The sheet hood of a valve box on a robot's elbow is open at the back. This part closes it for good.

Datum: middle of the hood's lower rear edge.

- Hood: 1.5 mm aluminium sheet, 173 wide and 158.5 high inside, with upper corners of 26.5 radius.
- The box's floor has two M4 threads in its rear edge, at 48 to each side and 6 up. Hood and rear come off together when these and the side screws are undone.
- The box is in view and gets painted. No gap may show, and oil mist must stay out at the seam.
- Loads: its own weight and knocks during service.
- 300 a year.

A permanent, tight seam to aluminium sheet calls for welding, so this is 5052-H32, which welds well. At 1.5 mm it matches the hood, and both edges melt evenly.

The plate is laser cut to the hood's inside, 173 by 158.5 with 26.5 corners. It slips in flush, is TIG welded round the arch, and is ground before painting. It stays flat: the arch round it stiffens three sides, and the two screws hold the lower edge to the floor.

The two holes are 5 across for M4 screws. That gives 0.5 of play all round, which takes up the weld's distortion when the hood is screwed down.

The part in build123d (millimetres):

```python
"""Box rear, drawn lying flat: the origin is the brief's datum, y is up, and z runs from the outer face into the box."""

from collections import namedtuple
from build123d import *

PX = (1, 0, 0)
PY = (0, 1, 0)
PZ = (0, 0, 1)


def on(point, out, x=None):
    """The place of a piece that has its origin at point and its z along out."""
    return Plane(point, x_dir=x or (PY if out[0] else PX), z_dir=out).location


Holes = namedtuple("Holes", "kind d depth out at through pitch", defaults=[False, None])
PITCH = {3: 0.5, 4: 0.7, 5: 0.8, 6: 1, 8: 1.25, 10: 1.5, 12: 1.75, 16: 2}
LEAD_IN = 0.5
EDGE_BREAK = 0.5  # chamfer of the cut edges that a hand or a cable meets
NOTCH_STOCK = 4
BOX_Z = 240
VBOX_W = 176
VBOX_H = 160
VBOX_R = 28
SHEET = 1.5
VFLOOR_T = 8
VBOX_Z = BOX_Z - 2
VBOX_REAR_Y = 48
VBOX_SCREW_Z = BOX_Z + VFLOOR_T / 2
HOOD_HOLE = 5


def lathe_section(points, plane=Plane.XZ):
    """Half the section of a round piece; a third number rounds that corner."""
    with BuildSketch() as section:
        Polygon(*[p[:2] for p in points], align=None)
        for p in points:
            if len(p) > 2:
                fillet(section.vertices().sort_by_distance((*p[:2], 0))[0], p[2])
    return plane * section.sketch


def slot_floor(row):
    start, end = (Vector(p) - Vector(row.out) * row.depth for p in row.at)
    with BuildSketch() as floor:
        SlotCenterToCenter((end - start).length, row.d)
    return Plane((start + end) / 2, x_dir=end - start, z_dir=row.out) * floor.sketch


def machine(*rows):
    """Cuts rows of holes into the part that is being built."""
    for row in rows:
        if row.kind in ("slot", "notch"):
            extrude(slot_floor(row), amount=row.depth, mode=Mode.SUBTRACT)
            if row.kind == "notch":
                loft([slot_floor(row._replace(d=row.d + 2 * (EDGE_BREAK + up), depth=NOTCH_STOCK - up)) for up in (-1, 2.5)], ruled=True, mode=Mode.SUBTRACT)
            continue
        r, mouth = row.d / 2, LEAD_IN * (row.kind == "seat")
        points = [(0, 0), (r + mouth, 0), *([(r, -mouth)] if mouth else []), (r, -row.depth)]
        if row.kind == "mouth":
            points = [(0, 2), (r + row.depth + 2, 2), (r - 1, -row.depth - 1)]
        if row.kind == "tap" and not row.through:  # the core hole runs on for three pitches
            pitch = row.pitch or PITCH[row.d]
            points += [(r - pitch / 2, -row.depth), (r - pitch / 2, -row.depth - 3 * pitch)]
        tip = 0.3 * row.d * (row.kind == "drill" and not row.through)
        tool = revolve(lathe_section([*points, (0, points[-1][1] - tip)]), Axis.Z, mode=Mode.PRIVATE)
        with Locations(*[on(p, row.out) for p in row.at]):
            add(tool, mode=Mode.SUBTRACT)


VBOX_INSIDE = VBOX_W - 2 * SHEET


def arch_outline(width, height, radius):
    with BuildSketch() as arch:
        Rectangle(width, height, align=(Align.CENTER, Align.MIN))
        fillet(arch.vertices().group_by(Axis.Y)[-1], radius)
    return arch.sketch


with BuildPart() as plate:
    extrude(arch_outline(VBOX_INSIDE, VBOX_H - SHEET, VBOX_R - SHEET), amount=SHEET)
    machine(Holes("drill", HOOD_HOLE, SHEET, PZ, [(s * VBOX_REAR_Y, VBOX_SCREW_Z - VBOX_Z, SHEET) for s in (1, -1)], True))

result = plate.part
```
